On a testing machine's crosshead, a dust bellows ends in a thin steel angle strip. This part is the foot that ties the strip to the crosshead's flat face.

Measure from the crosshead's face and from the strip's rear face. The crosshead has two M4 threads, 10 mm deep, 15 mm to each side of the middle and 6 mm behind the strip. Its neck is 90 mm wide there. The strip is 1 mm thick, with two 4.5 mm holes 30 mm to each side of the middle and 10 mm from the crosshead. Its other leg runs back over the foot, with its inner face 22 mm from the crosshead. The ball nut's flange begins 23 mm behind the strip.

The load is a bellows of 160 g, plus a push by hand when the machine is greased. The crosshead has one foot on top and one below, so 400 are needed a year.

The two pairs of threads lie at right angles, so a plain bar with crossing holes does the job. It is sawn 80 mm long from 12 x 20 mm aluminium 6061-T6, then drilled and tapped. With loads this light aluminium is strong enough, and it needs no paint that would fill the threads.

A height of 20 mm leaves 2 mm under the strip's upper leg. The head of an M4 cap screw is 4 mm high and would not fit there, so it sits in a counterbore 8 mm wide and 8 mm deep. With 12 mm of bar under the head, a 20 mm screw reaches 8 mm into the crosshead's 10 mm thread.

The strip's M4 threads run through the 12 mm depth. They lie 15 mm along from the upright screws, so the holes do not meet. The bar ends 5 mm inside the neck on each side.

CAD program (CadQuery, mm):

```python
"""Bellows bar. y = 0 is the strip's rear face; z = 0 is the middle of the bar's height, 10 mm from the crosshead's face, which lies at z = -10."""

import cadquery as cq

CLEAR = {3: 3.4, 4: 4.5, 5: 5.5, 6: 6.6, 8: 9, 10: 11, 12: 13}
BAR_L, BAR_D, BAR_H, BAR_SCREW_X, BAR_BORE, BAR_SINK = 80, 12, 20, 15, 8, 8
END_SCREW_X = 30

result = (
    cq.Workplane("XY")
    .box(BAR_L, BAR_D, BAR_H)
    .translate((0, BAR_D / 2, 0))
    .copyWorkplane(cq.Workplane("XY", origin=(0, BAR_D / 2, BAR_H / 2)))
    .pushPoints([(-BAR_SCREW_X, 0), (BAR_SCREW_X, 0)])
    .cboreHole(CLEAR[4], BAR_BORE, BAR_SINK)
    .copyWorkplane(cq.Workplane("XZ"))
    .pushPoints([(-END_SCREW_X, 0), (END_SCREW_X, 0)])
    .hole(4, BAR_D)  # M4
)
```
